This part is the fixed core of a drone's rotor motor: it holds the wound stator and the rotor's two bearings on the arm. Datum: rotor axis z, with z = 0 at the lower edge of the spinning bell. The arm's seat is a flat floor at z = -4.2 inside a 21.8 mm cup, with three 2.2 mm holes for M2 screws from below on a 14 mm circle, at 0, 120 and 240°, a 4 mm lead hole at x = -7, and a 7.5 mm hole in the middle that clears the lower bearing's inner ring, the shaft's end and its clip. The three 1 mm leads run in a PVC sleeve, 3 mm outside and 2.4 mm inside, which is bonded into the base. The stator has a 9.0 mm bore and sits from z = 0.5 to 4.5. The bearings are size 683 (3 × 7 × 3 mm), with inner rings 4.3 mm across; the upper one's top face must lie at z = 5.4, the lower one's bottom at -4.2. The rotor turns at up to 11,500 rpm and pulls upward with 2.9 N. 80,000 are made a year.

At 11,500 rpm, what counts is that both bearings share one axis. I turn the base from 6061-T6 bar with both seats cut in one chucking. A moulded or cast base would need the same turning afterwards. Aluminium also carries the stator's heat to the flange.

The seats are 7.02 mm across and 3 mm deep, one at each end of the tube. The 0.02 mm of clearance lets the outer rings slide in and be bonded, so no pressing force goes through the balls. Between them the bore narrows to 6.2 mm, which gives each outer ring a shoulder and stays clear of the inner rings. The bearing centres are 6.6 mm apart.

The tube is 8.96 mm outside for the stator's bore, which leaves 0.97 mm of wall at the seats. A 10 mm step at z = 0.5 sets the stator's height. The 18 mm flange is 2.8 mm thick, enough for seven turns of M2 thread, and a 3 mm hole at x = -7 takes the leads' sleeve, which keeps them off its edge. Anodising follows the drilling. A 10 µm film grows about 5 µm out of each surface and closes a seat by 0.01 mm, half the bearings' clearance, so the seats are turned to 7.03 mm and measure 7.02 mm when anodised.

CAD program (build123d, mm):

```python
"""Motor base."""

import math
from build123d import *

POD_DEPTH = 4
BELL_GAP = 0.2
BASE_Z, BASE_D, BASE_T, BASE_STEP, BASE_TUBE, BASE_BORE, BASE_TOP = -POD_DEPTH - BELL_GAP, 18, 2.8, 10, 8.96, 6.2, 5.4
BASE_SCREWS = [(7 * math.cos(math.radians(a)), 7 * math.sin(math.radians(a))) for a in (0, 120, 240)]  # M2 on a 14 mm circle
LEAD_X = -7
LEAD_D = 3
BEARING_W = 3
BEARING_SEAT = 7.02
STATOR_Z = 0.5

flange, low, high = BASE_Z + BASE_T, BASE_Z + BEARING_W, BASE_TOP - BEARING_W
seat, bore, tube = BEARING_SEAT / 2, BASE_BORE / 2, BASE_TUBE / 2
with BuildPart() as base:
    with BuildSketch(Plane.XZ):
        Polygon((seat + 0.2, BASE_Z), (BASE_D / 2, BASE_Z), (BASE_D / 2, flange), (BASE_STEP / 2, flange), (BASE_STEP / 2, STATOR_Z), (tube, STATOR_Z),
                (tube, BASE_TOP - 0.2), (tube - 0.2, BASE_TOP), (seat + 0.2, BASE_TOP), (seat, BASE_TOP - 0.2), (seat, high), (bore, high), (bore, low), (seat, low), (seat, BASE_Z + 0.2), align=None)
    revolve(axis=Axis.Z)
    with Locations(*((x, y, flange) for x, y in BASE_SCREWS)):
        Hole(1, BASE_T)
    with Locations((LEAD_X, 0, flange)):
        Hole(LEAD_D / 2, BASE_T)

result = base.part
```
